A towed rake's drawbar must come off its main beam and go back on turned upside down, to suit low and high vehicle hitches. This part ends each of the two tubes, and two of them meet face to face.

- Each tube is 50.8 mm square with a 3 mm wall, centred on the part. The slanted cuts make its end up to 51.7 mm high.
- The joint must fit equally with one tube turned over.
- It carries a bending moment of about 500 N·m that pulls the lower edges apart.
- It is opened with ordinary spanners, with the tubes in place.
- The drawbar's other end is closed but for 8 mm drain holes, and air must be able to pass through the tube.
- It is used outdoors, in mud.
- 6,000 a year, two per rake.

Turning the drawbar over calls for a hole pattern that is symmetrical about both centrelines: four 13 mm holes for M12 bolts, at 88 × 32 mm. The bolts sit beside the tube, 18.6 mm from its wall, which leaves room for a socket and the weld.

Levering about the upper edge, 500 N·m puts about 5.1 kN on each lower bolt and 1.5 kN on each upper one. On each side that bends the plate with 6.6 kN × 18.6 mm = 123 N·m. Across the 58 mm height, 7.94 mm plate sees about 200 MPa; 6.35 mm would see 315. I choose 7.94 mm in S355.

The outline is 114 × 58 mm, so about 3 mm is left above and below the tube for the weld. A fifth 13 mm hole in the middle vents the tube. Everything is one flat laser cut with 5 mm corners.

CAD program (CadQuery, mm):

```python
"""Flange."""

import cadquery as cq

HEAVY_PLATE = 7.94
CORNER = 5
M12_HOLE = 13
FLANGE_W, FLANGE_H, FLANGE_PITCH = 114, 58, (88, 32)

result = (
    cq.Workplane("XY")
    .rect(FLANGE_W, FLANGE_H)
    .extrude(HEAVY_PLATE)
    .edges("|Z")
    .fillet(CORNER)
    .faces(">Z")
    .workplane(origin=(0, 0, HEAVY_PLATE))
    .rarray(*FLANGE_PITCH, 2, 2)
    .hole(M12_HOLE)
    .faces(">Z")
    .workplane(origin=(0, 0, HEAVY_PLATE))
    .hole(M12_HOLE)  # vents the tube
)
```
